Please design the piston for a hydraulic pull cylinder that balances the weight of a robot's arm. Oil acts only on the rod's side, at up to 284 bar; the other side is open to filtered air.

- Cylinder: honed bore of 60 mm. At a stroke of 400 mm it leaves 90 mm of length for the piston. Speed is up to 0.42 m/s.
- Rod: 32 mm across, faced square, with an M20 thread 34 mm deep in its end. An M20 socket screw, 70 mm long with a 30 mm head, comes in from the air side; its head may stand out behind.

The pull is 57 kN. Oil must not leak past the piston, nor along the screw. The rod can lean a little as the arm swings, so metal must not rub on the bore. 300 a year.

Two leak paths and a clean bore decide the shape. The piston is turned from continuously cast ductile iron bar, which is dense enough to hold oil. It is 59.6 mm across, so it clears the bore by 0.2 mm, and 56 mm long.

Two grooves of 57 mm diameter, 27 mm apart, take guide strip 1.5 mm thick, which carries the piston and keeps the iron off the bore. Between them a groove of 53.4 mm diameter and 8.5 mm width takes the pressure seal.

The rod's end sits 16 mm deep in a 32 mm pocket. An O-ring groove in the pocket's wall stops the oil before it reaches the screw. Below the pocket 40 mm of iron is clamped, which leaves 30 mm of screw in the rod. Outside the hole's chamfer the head bears on 344 mm², so the pull adds up to 57,000 / 344 = 166 MPa there, which the iron takes.

The part in build123d (millimetres):

```python
"""Piston."""

from build123d import *

def broken(profile, edge=0.5):
    """A turned outline (r, z), anticlockwise, with its outer corners chamfered; a third number is that corner's own chamfer."""
    points = []
    for before, corner, after in zip([profile[-1], *profile], profile, [*profile[1:], profile[0]]):
        a, p, b = (Vector(*q[:2]) for q in (before, corner, after))
        size = corner[2] if len(corner) > 2 else edge
        back, on = (a - p).normalized(), (b - p).normalized()
        if size and p.X > 0 and on.cross(back).Z > 0.9:
            points += [tuple(p + back * size)[:2], tuple(p + on * size)[:2]]
        else:
            points.append(corner[:2])
    return points


def turned(profile, edge=0.5, plane=Plane.XY):
    """The solid of revolution of an outline (r, z) about the plane's normal."""
    with BuildPart() as part:
        with BuildSketch(Plane.XZ):
            Polygon(*broken(profile, edge), align=None)
        revolve(axis=Axis.Z)
    return part.part if plane is Plane.XY else part.part.moved(plane.location)


def sleeve(bore, outside, z0, z1):
    return [(bore / 2, z0), (outside / 2, z0), (outside / 2, z1), (bore / 2, z1)]


def rod(plane, d, z0, z1):
    return Solid.make_cylinder(d / 2, z1 - z0, plane.offset(z0))


def groove_ring(d, z0, z1):
    """What a groove takes from a shaft."""
    return turned(sleeve(d, d + 20, z0, z1), 0)


CYLINDER_BORE = 60
ROD_D = 32
PISTON_LENGTH = 56
PISTON_GRIP = 40
PISTON_D, PISTON_POCKET = CYLINDER_BORE - 0.4, ROD_D
PISTON = [(10.25, 0), (PISTON_D / 2, 0), (PISTON_D / 2, PISTON_LENGTH), (PISTON_POCKET / 2, PISTON_LENGTH), (PISTON_POCKET / 2, PISTON_GRIP), (10.25, PISTON_GRIP)]
PISTON_GROOVE = (53.4, 18, 26.5)
POCKET_GROOVE = (36, 48, 51.4)
GUIDE_STRIP = (1.5, 9.5)  # thickness and width
GUIDE_GROOVES = [(CYLINDER_BORE - 2 * GUIDE_STRIP[0], z, z + GUIDE_STRIP[1] + 0.2) for z in (4, 31)]

with BuildPart() as piston:
    add(turned(PISTON))
    add([groove_ring(*groove) for groove in (PISTON_GROOVE, *GUIDE_GROOVES)], mode=Mode.SUBTRACT)
    add(rod(Plane.XY, *POCKET_GROOVE), mode=Mode.SUBTRACT)

result = piston.part
```
